- A pipette's user reads the set volume through this pane, and needs a fixed mark against which to read the fine scale.
- Heights run from the handle's foot. The handle's skin has a radius of 11.2 mm plus 0.015 mm per mm of height; the pane should lie flush with it.
- Cover in front: 1.1 mm thick, with an opening 7 mm wide from 25 to 51.5 mm. From 0.55 mm below the skin, the opening is 0.7 mm longer at each end.
- Handle behind: a seat 1.1 mm below the skin, with an opening 6.4 mm wide from 25.3 to 51.2 mm.
- The scale ring behind is 15.3 mm across and has 50 ticks, which end at 51.4 mm.
- Staff wipe the outside with 70% ethanol. The pane carries no working load.
- Quantity: 50,000 a year.

The pane must be clear, flush and able to stand ethanol wipes. I chose polycarbonate, injection moulded in a polished tool, for its clarity. Ethanol can craze it where it is under stress, so the pane is shut in loosely instead of snapped in. Wiping tests must still confirm this.

- **Body:** 6.84 mm wide and 1.1 mm thick, curved and tapered like the handle. It has 0.08 mm of clearance on each side of the cover's opening and rests on the handle's seat.
- **Ledges:** each end has a tongue that reaches 0.7 mm further, 0.47 mm thick. The cover's step lies over it, so the pane cannot fall out and needs no glue or clip.
- **Index:** a groove 0.3 mm wide and 2.9 mm long stands at the top, in front of the ticks. Those are π × 15.3 / 50 = 0.96 mm apart, so the groove covers less than a third of a step.

CAD program (CadQuery, mm):

```python
"""Window."""

import math
import cadquery as cq

HANDLE_H = 78.5
HANDLE_R = 11.2
TAPER = 0.015
COVER_T = 1.1
WINDOW_Z, WINDOW_W, LEDGE = (25, 51.5), 7, 0.7


def skin(z):
    return HANDLE_R + TAPER * z


def front(width, heights, slope=0.02):
    """A drafted prism through the handle's front, of that size at the skin, narrowing outward."""
    return (
        cq.Workplane("XZ", origin=(0, -HANDLE_R + 5, sum(heights) / 2))
        .rect(width + 10 * slope, heights[1] - heights[0] + 10 * slope)
        .extrude(10, taper=math.degrees(slope))
    )


def shell(outer, inner, z0=-1, z1=HANDLE_H):
    """The layer between two depths under the handle's skin."""
    return (
        cq.Workplane("XZ")
        .polyline([
            (skin(z0) - inner, z0),
            (skin(z0) - outer, z0),
            (skin(z1) - outer, z1),
            (skin(z1) - inner, z1),
        ])
        .close()
        .revolve(360, (0, 0, 0), (0, 1, 0))
    )


def pane(width, heights, depth, clear):
    """A pane in the cover, with a ledge at each end that the cover holds down."""
    glass = front(width - 2 * clear, (heights[0] + clear, heights[1] - clear)).intersect(shell(0, depth))
    for z in (heights[0] - LEDGE + clear, heights[1] - 0.2 - clear):
        ledge = front(width - 2 * clear, (z, z + LEDGE + 0.2)).intersect(shell(COVER_T / 2 + clear, COVER_T))
        glass = glass.union(ledge)
    return glass


window = pane(WINDOW_W, WINDOW_Z, COVER_T, 0.08)

# index of the fine scale
index = (
    cq.Workplane("XY", origin=(0, -14, WINDOW_Z[1] - 3))
    .box(0.3, 14 - skin(WINDOW_Z[1]) + 0.15, 3, centered=(True, False, False))
)
window = window.cut(index)

result = window
```
